- Carries a solar cell, 70 × 30 × 2 mm and 7 g, on a rover's arm that turns from upright to level, rearward. The cell faces forward when upright and up when level.
- Datum: the arm's pivot and its inner face. "Behind" is rearward with the arm upright.
- Arm: a strip 12.7 mm wide with 4.3 mm holes at 25.4 and 50.8 mm from the pivot. The servo's horn lies on the same face, out to 16.5 mm.
- A second arm sweeps across in a fixed plane, 14.5 to 15.5 mm behind the pivot, from 67 mm inward of the face. Keep 5 mm clear of it at every angle.
- A USB lead passes 88 mm inward of the face.
- Load: 30 g at the cell, indoors.
- One a year.

The second arm decides the shape. The cell has to lie behind its plane when upright and stay clear when level, so I use an angle: one flange on the strip, and a back plate 25 mm behind the pivot. The cell, glued to the plate's front, then passes 6.5 mm behind the other arm.

When level, the plate's lower edge comes nearest. At 17 mm from the pivot it would pass only 1.5 mm from that arm. From 16 mm inward I step the edge up to 23 mm, which gives 7.5 mm. The flange itself starts at 17 mm, just past the servo's horn.

The back plate is 82 mm long, enough for the cell and short of the USB lead. Two M3 bolts hold the flange in the strip's holes.

It is 1 mm aluminium, laser-cut with a single fold, and weighs about 11 g, so the servo hardly feels it.

CAD program (FreeCAD, mm):

```python
"""Panel carrier. White angle that carries the solar cell across the rear; z = 0 lies on the strip.

x runs up the upright arm from the pivot, y rearward, and -z inward from the arm's inner face.
"""

import math

import FreeCAD as App
import Part
from FreeCAD import Vector

PITCH = 12.7
KIT_T = 1.0
M3_HOLE = 3.4
CARRIER_X, CARRIER_BACK, CARRIER_BOLTS = (17, 57), 25, (2 * PITCH, 4 * PITCH)
CARRIER_L = 82  # ends short of the USB lead
CARRIER_STEP = (23, 16)  # the lower edge steps up to this, so far from the strip: the second arm passes at 6.5 or more


def folded(x, front, back, length, t):
    """Section of a sheet folded at right angles, in the plane at x; the inside radius is t."""
    y, z = back - 2 * t, -2 * t  # centre of the bend
    c = math.sqrt(0.5)

    def bend(r):
        return Part.Arc(Vector(x, y, z + r), Vector(x, y + r * c, z + r * c), Vector(x, y + r, z)).toShape()

    def line(a, b):
        return Part.makeLine(Vector(x, *a), Vector(x, *b))

    return Part.Face(Part.Wire([
        line((front, 0), (y, 0)),
        bend(2 * t),
        line((back, z), (back, -length)),
        line((back, -length), (back - t, -length)),
        line((back - t, -length), (back - t, z)),
        bend(t),
        line((y, -t), (front, -t)),
        line((front, -t), (front, 0)),
    ]))


def across(shape, t):
    """The short edges that run through the thickness of the sheet."""
    return [e for e in shape.Edges if abs(e.Length - t) < 1e-4]


t = KIT_T
width = CARRIER_X[1] - CARRIER_X[0]
carrier = folded(CARRIER_X[0], -PITCH / 2, CARRIER_BACK, CARRIER_L, t).extrude(Vector(width, 0, 0))

carrier = carrier.cut(Part.makeBox(
    CARRIER_STEP[0] - CARRIER_X[0], 2 * t, CARRIER_L - CARRIER_STEP[1],
    Vector(CARRIER_X[0], CARRIER_BACK - 1.5 * t, -CARRIER_L)))

step = [e for e in across(carrier, t) if abs(e.CenterOfMass.z + CARRIER_STEP[1]) < 1e-4]
carrier = carrier.makeFillet(2, step)

ends = [e for e in across(carrier, t)
        if abs(e.CenterOfMass.z + CARRIER_L) < 1e-4 or abs(e.CenterOfMass.y + PITCH / 2) < 1e-4]
carrier = carrier.makeFillet(3, ends)

for x in CARRIER_BOLTS:
    carrier = carrier.cut(Part.makeCylinder(M3_HOLE / 2, t, Vector(x, 0, -t)))

result = carrier
Part.show(result)
```
